- Closes one deck of a three-pole transfer switch, 250 A at 415 V, with 12 kV impulse and switching arcs inside.
- Datum: the joint with the deck base, at the middle pole. Poles stand at x = -50, 0 and 50.
- Six terminals, 4 mm thick, lie half in each side. Screws at y = ±42 clamp them; their live heads are 8 mm wide and 3.5 high.
- A contact carrier, 18 mm wide, reaches 15.8 mm into the cover and slides 20 mm along x. Rubber pads stop it, with about 1 kN shared between base and cover.
- Arc splitter cages reach 16.9 mm into the cover.
- The base has tongues 1.6 wide and 2.5 high at x = -30.5 and 19.5.
- M6 through-bolts pass at x = -83 and 77, y = ±39. Round the left-hand pair the base has spigots 10.5 mm wide and 2.5 high. The right-hand pair has 12 mm sleeves, 15.5 high, standing on the base; it clamps the cover through a steel plate (front deck) or mounting lugs (rear deck) that lie on the outer face.
- 24,000 a year.

The cover has to insulate, guide the carrier and stand up to arcs, so it is compression-moulded in BMC, a glass-filled thermoset that does not melt.

- **Depth:** 19 mm, which is a 16 mm chamber under a 3 mm wall, thinned to 2 mm over the splitter cages. The carrier's channel is 18.6 mm wide, so the carrier has 0.3 mm on each side and 0.2 behind.
- **Live screws:** they seat 5 mm above the joint. Their heads end at 8.5 mm, 10.5 below the outer face, and the mouth of each well is widened to 9.5 mm for a plug.
- **Between poles:** grooves 2 mm wide and 2.7 deep take the base's tongues. A surface path through the joint must climb over each tongue, about 5 mm further.
- **Right-hand bolts:** 12.6 mm wells run right through for the sleeves.
- **Outer face:** a band 46 mm wide and 7 high stiffens the middle, which no bolt holds. Six bays with 3 mm ribs keep it from being a thick lump.

CAD program (build123d, mm):

```python
"""Deck cover."""

from build123d import *

CUT = Mode.SUBTRACT
SIDES = (1, -1)
DRAFT = 0.5
SET_DRAFT = 1
SHALLOW_DRAFT = 5.5
WALL = 2.5
ROOT = 1
PLAY = 0.3  # between moulded faces that slide
CLEAR = {2.2: 2.6, 2.9: 3.3, 3: 3.4, 3.5: 4, 4: 4.5, 4.2: 4.6, 6: 6.6}
DECK_LEFT, DECK_RIGHT, DECK_HALF = -91, 85, 50
COVER_DEPTH = 19
DECK_WALL = 3
POLE_PITCH = 50
POLES = (-POLE_PITCH, 0, POLE_PITCH)
BAND_INSET = 4
BAND_HALF = 23
BAND_HEIGHT = 7
BAND_BAYS = 6
LAP = 2.5
LAP_W = 1.6
SPIGOT = 10.5
PLINTH_END, PLINTH_H, FIN_X, FIN_W, FIN_H, FIN_REACH = 22.5, 3, 18, 2.5, 7, 14  # guides for phase barriers
TIE_LEFT, TIE_RIGHT, TIE_Y, TIE_WELL, TIE_SEAT = -83, 77, 39, 12.6, 6
TIES = [(x, s * TIE_Y) for x in (TIE_LEFT, TIE_RIGHT) for s in SIDES]
TIE_WASHER = 1.6
TIE_HEAD = 6
TIE_TOP = TIE_SEAT + TIE_WASHER + TIE_HEAD
TERMINAL_W = 25
TERMINAL_END = 80
TERMINAL_CLIP = 6
COPPER_T = 4
CLAMP_Y, CLAMP_WELL, BUNG_R = 42, 9.5, 1.5
CLAMP_BORE = 8.6
CLAMP_SEAT = 5
BUNG_H = 4.5
CLAMPS = [(x, s * CLAMP_Y) for s in SIDES for x in POLES]
CHAMBER_LEFT, CHAMBER_RIGHT, CHAMBER_HALF, CHAMBER_DEPTH = -28, 17, 33.5, 16
PARTITIONS = [x + (CHAMBER_RIGHT + CHAMBER_LEFT + POLE_PITCH) / 2 for x in POLES[:2]]
CHAMBER_WAIST, RAIL_HALF, RAIL_DEPTH, PEDESTAL = 9, 12, 10, (-7, 25.5)
GAS_POCKET, GAS_PORT, GAS_PORT_DEPTH = (-24, -17), (-23.5, -17.5), 6  # from and to in x
SEAT_POCKET = (6.5, 10.5)
END_POCKET = (15, 30)
TONGUE_LEFT, TONGUE_TIP_W, TONGUE_TIP, TONGUE_KNEE, TONGUE_ROOT, TONGUE_SET = -5.5, 16, 17, 21, 35.2, 2
LEAD_IN_END = 23
STROKE = 20
BUFFER_T, BUFFER_W, BUFFER_H, BUFFER_WALL = 6, 24, 20, 5  # each takes 1 J in 2 mm
CARRIER_LEFT = DECK_LEFT + BUFFER_WALL + BUFFER_T + PLAY
CARRIER_RIGHT = 48
CARRIER_HALF = 9
BUFFERS = (CARRIER_LEFT - PLAY - BUFFER_T, CARRIER_RIGHT + STROKE + PLAY)  # their left faces
SPLITTER_H = 14
CAGE_X = -13.5
CAGE_Y = 29
CAGE_W = 14
CAGE_HALF = 16.9
CAGE_BACK = 2


def rect(z, x0, x1, y0, y1, r=0):
    with BuildSketch(Plane.XY.offset(z), mode=Mode.PRIVATE) as sketch:
        with Locations(((x0 + x1) / 2, (y0 + y1) / 2)):
            Rectangle(abs(x1 - x0), abs(y1 - y0))
        if r:
            fillet(sketch.vertices(), r)
    return sketch.sketch


def circles(z, diameter, *centres):
    with BuildSketch(Plane.XY.offset(z), mode=Mode.PRIVATE) as sketch:
        with Locations(*(centres or [(0, 0)])):
            Circle(diameter / 2)
    return sketch.sketch


def outline(z, corners, r=0, plane=Plane.XY):
    with BuildSketch(plane.offset(z), mode=Mode.PRIVATE) as sketch:
        Polygon(*corners, align=None)
        if r:
            fillet(sketch.vertices(), r)
    return sketch.sketch


def drafted(sketch, amount, angle=DRAFT, mode=Mode.ADD, r=0):
    """Extrudes a level sketch up or down, with walls that lean in by the draft angle and a far edge rounded to r."""
    features = []
    for face in sketch.faces():
        with BuildPart(mode=Mode.PRIVATE) as feature:
            extrude(face, amount, dir=(0, 0, 1))
            draft(feature.faces().filter_by(Plane.XY, reverse=True), Plane(face.center(), z_dir=(0, 0, amount)), angle)
            if r:
                fillet(feature.edges().group_by(Axis.Z)[-1 if amount > 0 else 0], r)
        features.append(feature.part)
    add(features, mode=mode)


def cored_holes(z, diameter, centres, amount):
    """Through holes that have their size at z and open toward the steel that forms them."""
    drafted(circles(z, diameter, *centres), amount, -DRAFT, CUT)


def rect_rows(z, row, x0, x1, y0, y1, r=0):
    """A rectangle at each x of a row, above the deck's middle and, unless it lies across it, below."""
    with BuildSketch(Plane.XY.offset(z), mode=Mode.PRIVATE) as sketch:
        with Locations(*{(x + (x0 + x1) / 2, s * (y0 + y1) / 2) for x in row for s in SIDES}):
            Rectangle(x1 - x0, y1 - y0)
        if r:
            fillet(sketch.vertices(), r)
    return sketch.sketch


def at_terminals(sketch):
    """A sketch on the deck's joint, at each of the six terminals."""
    return Sketch() + [Pos(x, 0) * Rot(turn, 0, 0) * sketch for x in POLES for turn in (0, 180)]


def terminal_outline():
    """The tongue's root is set to the right, which leaves room for its seat beside the splitter cage."""
    edge, shoulder, root, knee = TERMINAL_W / 2, TERMINAL_END - TERMINAL_CLIP, TONGUE_LEFT + TONGUE_SET, LEAD_IN_END + 1
    right = [(TONGUE_LEFT + TONGUE_TIP_W, TONGUE_TIP), (edge + TONGUE_SET, TONGUE_KNEE), (edge + TONGUE_SET, TONGUE_ROOT),
             (edge, TONGUE_ROOT + 2 * TONGUE_SET), (edge, shoulder), (edge - TERMINAL_CLIP, TERMINAL_END)]
    left = [(TERMINAL_CLIP - edge, TERMINAL_END), (-edge, shoulder), (-edge, TONGUE_ROOT), (root, TONGUE_ROOT), (root, knee + TONGUE_SET),
            (TONGUE_LEFT, knee), (TONGUE_LEFT, TONGUE_TIP)]
    return outline(0, right + left, 2)


def chamber_outline():
    """A pole's room. Its waist closes round the carrier, and a pedestal stands in it under each tongue's root."""
    upper = [(CHAMBER_WAIST, RAIL_HALF), (CHAMBER_RIGHT, TONGUE_KNEE), (CHAMBER_RIGHT, PEDESTAL[1]), PEDESTAL,
             (PEDESTAL[0], CHAMBER_HALF), (CHAMBER_LEFT, CHAMBER_HALF)]
    return outline(0, upper + [(x, -y) for x, y in reversed(upper)], 2)


def deck_half(way, depth):
    """What base and cover share, from their joint at z = 0: shell, fins, chambers, channel and terminal seats."""
    inside, room, pocket = DECK_HALF - DECK_WALL, way * CHAMBER_DEPTH, CHAMBER_HALF + DECK_WALL
    seat, cage, fins = TERMINAL_W / 2 + 0.1, CAGE_W / 2 + 0.1, [pole + s * FIN_X for pole in POLES for s in (-1, 1)]
    channel = rect(0, BUFFERS[0], BUFFERS[1] + BUFFER_T, -CARRIER_HALF - PLAY, CARRIER_HALF + PLAY, 1.5)
    seats = at_terminals(offset(terminal_outline(), 0.1, mode=Mode.PRIVATE))
    with BuildPart() as half:
        drafted(rect(0, DECK_LEFT, DECK_RIGHT, -DECK_HALF, DECK_HALF, 2), way * depth)
        # from pedestal to plinths, the seats hold both edges of a terminal against the torque of its bolt
        extrude(seats, COPPER_T / 2, both=True, mode=CUT)
        for x0, x1 in ((seat, PLINTH_END), (-PLINTH_END, -seat)):
            drafted(rect_rows(0, POLES, x0, x1, inside, DECK_HALF + PLINTH_H), way * FIN_REACH)
        drafted(rect_rows(0, fins[1:-1], -FIN_W / 2, FIN_W / 2, inside, DECK_HALF + FIN_H), way * FIN_REACH)
        for x in POLES:
            drafted(Pos(x, 0) * chamber_outline(), room, SET_DRAFT, CUT, ROOT)
        # rails on each side of the carrier guide it, and keep the arc gas from passing behind it
        rails = rect_rows(way * RAIL_DEPTH, POLES, CHAMBER_LEFT, CHAMBER_RIGHT, -RAIL_HALF, RAIL_HALF)
        drafted(rails, room - way * RAIL_DEPTH, -SET_DRAFT)
        drafted(channel, room, SET_DRAFT, CUT, ROOT)
        nests = rect_rows(way * BUFFER_H / 2, BUFFERS, 0, BUFFER_T, -BUFFER_W / 2, BUFFER_W / 2)
        drafted(nests, -way * BUFFER_H / 2, -SET_DRAFT, CUT)
        for x0, x1 in ((DECK_LEFT, POLES[0] + CHAMBER_LEFT), (POLES[-1] + CHAMBER_RIGHT, DECK_RIGHT)):
            drafted(rect_rows(0, [0], x0 + DECK_WALL, x1 - DECK_WALL, *END_POCKET, 2), room, SET_DRAFT, CUT, ROOT)
        # behind each splitter pack a port lets the arc gas into an expansion pocket
        for row, left in ((POLES[:1], GAS_POCKET[0]), (POLES[1:], CHAMBER_LEFT)):
            drafted(rect_rows(0, row, left, GAS_POCKET[1], pocket, inside, 2), room, SET_DRAFT, CUT, ROOT)
        drafted(rect_rows(0, POLES, *GAS_PORT, CAGE_Y, CLAMP_Y), way * GAS_PORT_DEPTH, 3, CUT)
        for core in ((*SEAT_POCKET, pocket, inside), (-SEAT_POCKET[1], -SEAT_POCKET[0], pocket, inside),
                     (PEDESTAL[0] + 2 * WALL, TERMINAL_W / 2, PEDESTAL[1] + DECK_WALL, CHAMBER_HALF)):
            drafted(rect_rows(0, POLES, *core, 1.5), room, SET_DRAFT, CUT, ROOT)
        floor = way * (CAGE_HALF + 0.05)
        cages = rect_rows(floor, POLES, CAGE_X - cage, CAGE_X + cage, CAGE_Y - SPLITTER_H - 0.1, CAGE_Y + CAGE_BACK + 0.1)
        drafted(cages, -floor, -DRAFT, CUT)
    return half.part


left, right, top = DECK_LEFT + BAND_INSET, DECK_RIGHT - BAND_INSET, COVER_DEPTH + BAND_HEIGHT
bay, lap = (right - left - DECK_WALL) / BAND_BAYS, LAP_W / 2 + 0.2
with BuildPart() as cover:
    add(deck_half(1, COVER_DEPTH))
    drafted(rect(COVER_DEPTH, left, right, -BAND_HALF, BAND_HALF, 1), BAND_HEIGHT)
    bays = rect_rows(top, [left + k * bay for k in range(BAND_BAYS)], DECK_WALL, bay, DECK_WALL - BAND_HALF, BAND_HALF - DECK_WALL, 1.5)
    drafted(bays, -BAND_HEIGHT, SET_DRAFT, CUT, ROOT)
    drafted(rect_rows(0, PARTITIONS, -lap, lap, RAIL_HALF - 0.2, DECK_HALF - DECK_WALL + 0.2), LAP + 0.2, SET_DRAFT, CUT)
    drafted(circles(0, SPIGOT + 0.2, *TIES[:2]), LAP + 0.2, SET_DRAFT, CUT)
    drafted(circles(COVER_DEPTH, TIE_WELL, *TIES[2:]), -COVER_DEPTH, mode=CUT)
    for seat, screw, well, centres in ((TIE_SEAT, 6, TIE_WELL, TIES[:2]), (CLAMP_SEAT, 4.2, CLAMP_BORE, CLAMPS)):
        cored_holes(seat, CLEAR[screw], centres, -seat)
        drafted(circles(COVER_DEPTH, well, *centres), seat - COVER_DEPTH, mode=CUT)
    extrude(circles(COVER_DEPTH, TIE_WELL, *TIES[:2]), TIE_TOP - COVER_DEPTH, mode=CUT)
    extrude(circles(COVER_DEPTH, CLAMP_WELL, *CLAMPS), -BUNG_H, mode=CUT)
    drafted(circles(COVER_DEPTH - BUNG_R, CLAMP_WELL, *CLAMPS), BUNG_R, -SHALLOW_DRAFT, CUT)

result = cover.part
```
